The control box of our field robot hangs upside down under the roof, and its lid is screwed on from below. Four posts inside decide how far the lid can be pulled up, and so how hard it squeezes its seal.

Each post stands between the box's mounting plate and the lid's inner face, exactly 100 mm apart with the lid closed. An M5 countersunk screw enters from the plate by 11 mm and stays for good, in strong thread lock. An M5 button screw enters from the lid by 9 mm and is undone at every service. Tightening either one clamps the post with up to 3 kN.

The nearest electrical unit comes within 8 mm of the post's axis. At two of the posts, a screw that holds the box to the roof comes closer still: its head and seal, 14 mm across, reach to within 7.5 mm of the axis. Inside the box it is dry, though damp air gets in when the lid is off. Quantity: 120 a year.

The post is a stop, so its length matters most: 100 mm, faced square at both ends on the lathe. Bending the lid's own flange into a stop would leave the seal's squeeze to folding tolerances.

I make it from 12 mm aluminium bar, whose 6 mm radius leaves 2 mm to the nearest unit and 1.5 mm to the nearest box screw's head. Round the M5 thread about 94 mm² is left, so 3 kN gives 32 MPa and the post doesn't shorten noticeably. 6061 needs no coating in the dry box and is quick to turn.

Both ends are tapped M5, 14 mm deep, which clears the 11 mm and 9 mm of screw. With the same thread and depth at both ends, the post can't be fitted the wrong way round. It is round and has no flats to hold, so the thread lock on the plate's screw must keep it from turning out with the lid's screw, which gets none. The edges are broken by 0.5 mm so that they don't dig into the plate or the lid.

CAD program (CadQuery, mm):

```python
"""Lid pillar."""

import cadquery as cq

BOX_H = 101.5
BOX_T = 2
GASKET_T = 5.5
CHASSIS_T = 5
PILLAR_L = BOX_H + GASKET_T - BOX_T - CHASSIS_T


def make_tapped_pin(d, length, thread, depth, edge=0.5):
    return (
        cq.Workplane("XY")
        .cylinder(length, d / 2)
        .edges("%CIRCLE")
        .chamfer(edge)
        .faces(">Z")
        .workplane()
        .hole(thread, depth)
        .faces("<Z")
        .workplane()
        .hole(thread, depth)
    )


PILLAR = (12, PILLAR_L, 5, 14)

result = make_tapped_pin(*PILLAR)
```
